The fastest wheel in a servo takes its drive from the motor and spins on a recess floor, which is z = 0.

- Motor pinion: brass, module 0.3, 10 teeth, 20°, shift +0.35, 9.75 mm away, full teeth z −0.7 to 1.5. Ratio 55:10.
- Fixed to it: a 12-tooth pinion, module 0.3, shift +0.35, turned down to Ø3.8 from z 0.1 to 1.3, with a shoulder at 1.3.
- Recess: Ø17.3, in aluminium. The wheel arrives sideways through a slot from z 0.7 to 2.3, then drops in.
- Another wheel turns above z 1.7, and this one may float up 0.3 mm.
- Tooth load 6 N at stall; 4,400 rpm unloaded, greased.
- 5,000 a year, at low cost.

Six newtons is little: on a 1 mm face at module 0.3, with a form factor of a third, the tooth roots see 60 MPa. So I use 42CrMo4 as sold and skip hardening, which saves cost and keeps a thin wheel from warping.

The 55 teeth are shifted −0.35 to hold the 9.75 mm centres. The tip circle is then 16.89 mm, 0.2 mm clear of the recess all round. A hub 6 mm across and 0.3 mm high keeps the toothed disc off the floor, so it rubs only near the axis; its face is ground. Total height is 1.3 mm, which passes the 1.6 mm slot and leaves 0.4 mm to the wheel above.

The centre is broached to the pinion's turned-down teeth and pressed on up to their shoulder, with a small lead-in.

The part in CadQuery (millimetres):

```python
"""First wheel. It stands on its hub."""

import math
import cadquery as cq


class Gear:
    """Involute teeth; shift is in modules, and backlash comes off each tooth."""

    def __init__(self, module, teeth, shift, backlash):
        self.module = module
        self.teeth = teeth
        self.shift = shift
        self.backlash = backlash

    @property
    def tip(self):
        return self.module * (self.teeth + 2 + 2 * self.shift)

    @property
    def root(self):
        return self.module * (self.teeth - 2.5 + 2 * self.shift)


def stage(module, pinion, wheel, shift, backlash):
    return Gear(module, pinion, shift, backlash), Gear(module, wheel, -shift, backlash)


PRESSURE_ANGLE, SHIFT = 20, 0.35
FAST_BACKLASH = 0.015
MOTOR_PINION, FIRST_WHEEL = stage(0.3, 10, 55, SHIFT, FAST_BACKLASH)  # the finest hob is module 0.3
FIRST_PINION, SECOND_WHEEL = stage(0.3, 12, 47, SHIFT, FAST_BACKLASH)
PRESS = 0.01  # on the diameter
FLANK_PLAY, SOCKET_LEAD = 0.015, 0.05
FIRST_HUB_D, FIRST_HUB_H, FIRST_FACE = 6, 0.3, 1
FIRST_STUB_D = 3.8
FIRST_PILOT_D = 3.3


def polar(radius, angle):
    return radius * math.cos(angle), radius * math.sin(angle)


def half_tooth(gear, radius):
    """Half the angle that a tooth takes at this radius."""
    pressure, pitch = math.radians(PRESSURE_ANGLE), gear.module * gear.teeth / 2
    thick = gear.module * (math.pi / 2 + 2 * gear.shift * math.tan(pressure)) - gear.backlash
    roll = math.acos(min(1, pitch * math.cos(pressure) / radius))
    return thick / (2 * pitch) + math.tan(pressure) - pressure - math.tan(roll) + roll


def teeth_outline(gear, z):
    """All teeth, the first on +x; they run a little past the tip circle, which the blank gives."""
    root, tip, step = gear.root / 2, gear.tip / 2 + 0.03 * gear.module, math.tau / gear.teeth
    radii = [root + (tip - root) * k / 5 for k in range(6)]
    outline = cq.Workplane("XY", origin=(0, 0, z)).moveTo(*polar(root, -half_tooth(gear, root)))
    for k in range(gear.teeth):
        rise, fall = ([polar(r, k * step + side * half_tooth(gear, r)) for r in radii] for side in (-1, 1))
        outline = (
            outline.spline(rise[1:], includeCurrent=True)
            .lineTo(*fall[-1])
            .spline(fall[-2::-1], includeCurrent=True)
            .lineTo(*polar(root, (k + 1) * step - half_tooth(gear, root)))
        )
    return outline.close()


def socket_points(gear, pilot, across):
    """Section of the broach for a socket that takes this gear's teeth."""
    inner, outer = pilot / 2 - 0.03, across / 2
    radii = (inner, (inner + outer) / 2, outer)
    flank = [(r, half_tooth(gear, r) + FLANK_PLAY / r) for r in radii]
    tooth = [(r, -a) for r, a in flank] + flank[::-1]
    return [polar(r, k * math.tau / gear.teeth + a) for k in range(gear.teeth) for r, a in tooth]


top = FIRST_HUB_H + FIRST_FACE
hub = cq.Workplane("XY").circle(FIRST_HUB_D / 2).extrude(top)
blank = cq.Workplane("XY", origin=(0, 0, FIRST_HUB_H)).circle(FIRST_WHEEL.tip / 2).extrude(FIRST_FACE)
wheel = teeth_outline(FIRST_WHEEL, FIRST_HUB_H).extrude(FIRST_FACE).intersect(blank).union(hub)

# The room for a pinion's stub, from z = 0 to top, where it has its lead-in
broach = (
    cq.Workplane("XY")
    .polyline(socket_points(FIRST_PINION, FIRST_PILOT_D, FIRST_STUB_D - PRESS))
    .close()
    .extrude(top)
)
result = (
    wheel.faces(">Z")
    .workplane(origin=(0, 0, 0))
    .cskHole(FIRST_PILOT_D, FIRST_STUB_D + 2 * SOCKET_LEAD, 90)
    .cut(broach)
)
```
